We need the base that ties a small quadcopter together, 300 a year. Datum: middle of the four rotors, nose toward −y, sizes in mm.

Two motor frames lie on top over x 25 to 36 each side, y ±18.5, with M3 screws at x ±29.5, y −14, 0 and 14. The circuit boards stand on four M3 screws at ±15.25 square. A battery stop is screwed at (14.5, 25) and (−21.2, 33.5), an antenna clip at (±4.5, 111); both M3, all from below. The battery, 33 × 70 and about 100 g, is centred at y 67 and held by a 20 wide strap round it and this part at y 49. The camera cradle's rear wall stands at y −19.5.

Each side's two motors lift 6.8 N together at x 87. Battery loads reach 3 g. The underside rests on a flat block, so no screw may stand proud.

Everything bolts to one flat level, so a plate does the job. I mill it from 3 mm 7075-T6 sheet and anodise it. All 14 screw holes are countersunk from below to 6.8 mm. Each sink takes 1.8 mm of depth, leaving 1.2 mm of straight hole; a 2 mm plate would leave almost none.

At full thrust one side bends the middle with at most 6.8 N × 87 mm = 592 N mm. The two rails beside the central window are 18.6 mm wide together, which gives about 21 MPa there, and no more than about 40 MPa across the board screws' sinks.

The front edge is at y −19.1. That clears the cradle by 0.4 mm and still leaves 0.45 mm of land ahead of the front board screws' sinks, the tightest spot on the part.

The plate is 72 mm wide under the motor frames and narrows to a battery tray. A waist 21 mm long and 33 mm wide keeps the strap from sliding. Four windows save weight.

The part in FreeCAD (millimetres):

```python
"""Bottom plate."""

import math

import FreeCAD as App
import Part
from FreeCAD import Vector

PLATE_T = 3
M3_CLEAR = 3.2
M3_SINK = 6.8  # for ISO 10642 heads
POST_X, POST_Y = 29.5, 14
ROOT_X, TRAY_X = 36, 16.5  # the side frames lie on its full width; the strap runs round the tray's waist
PLATE_FRONT = -19.1  # leaves a land ahead of the front stack screws' countersinks, and clears the cradle's rear wall
PLATE_EDGE = [(ROOT_X, PLATE_FRONT, 4), (ROOT_X, 18.5, 4), (26, 21, 4), (26, 38.5, 5), (TRAY_X, 38.5, 1.1), (TRAY_X, 59.5, 1.1), (18, 61.5, 1.5), (14.5, 70, 10), (14.5, 116, 3)]
PLATE_WINDOWS = [(0, 40, 19, 5), (26, 18, 15, 4), (53, 14, 27, 4), (86, 14, 29, 4)]  # y, width, length, radius
STACK_PITCH = 30.5  # the standard flight-stack square
STOP_SCREWS = [(14.5, 25), (-21.2, 33.5)]
CLIP_Y = 111
CLIP_SCREW_X = 4.5
POSTS = [(side * POST_X, end * POST_Y) for end in (-1, 1) for side in (1, -1)]
ROOTS = [(side * POST_X, 0) for side in (1, -1)]
STACK = [(side * STACK_PITCH / 2, end * STACK_PITCH / 2) for end in (-1, 1) for side in (1, -1)]
CLIP_SCREWS = [(side * CLIP_SCREW_X, CLIP_Y) for side in (1, -1)]
PLATE_SCREWS = POSTS + ROOTS + STACK + STOP_SCREWS + CLIP_SCREWS


def outline(corners):
    """A polygon through (x, y, radius), each corner rounded by its radius."""
    points = [Vector(x, y, 0) for x, y, radius in corners]
    arcs = []
    for i, (x, y, radius) in enumerate(corners):
        corner = points[i]
        back = (points[i - 1] - corner).normalize()
        ahead = (points[(i + 1) % len(points)] - corner).normalize()
        inward = (back + ahead).normalize()
        half = back.getAngle(ahead) / 2
        reach = radius / math.tan(half)
        middle = corner + inward * (radius / math.sin(half) - radius)
        arcs.append((corner + back * reach, middle, corner + ahead * reach))
    edges = []
    for i, arc in enumerate(arcs):
        edges.append(Part.LineSegment(arcs[i - 1][2], arc[0]).toShape())
        edges.append(Part.Arc(*arc).toShape())
    return Part.Face(Part.Wire(edges))


def with_other_side(corners):
    return corners + [(-x, y, r) for x, y, r in reversed(corners)]


plate = outline(with_other_side(PLATE_EDGE)).extrude(Vector(0, 0, PLATE_T))

for y, width, length, radius in PLATE_WINDOWS:
    window = outline(with_other_side([(width / 2, y - length / 2, radius), (width / 2, y + length / 2, radius)]))
    plate = plate.cut(window.extrude(Vector(0, 0, PLATE_T)))

for x, y in PLATE_SCREWS:
    plate = plate.cut(Part.makeCylinder(M3_CLEAR / 2, PLATE_T, Vector(x, y, 0)))
    # from below, so that the heads lie flush and the underside rests flat on its block
    plate = plate.cut(Part.makeCone(M3_SINK / 2, M3_CLEAR / 2, (M3_SINK - M3_CLEAR) / 2, Vector(x, y, 0)))

result = plate
Part.show(result)
```
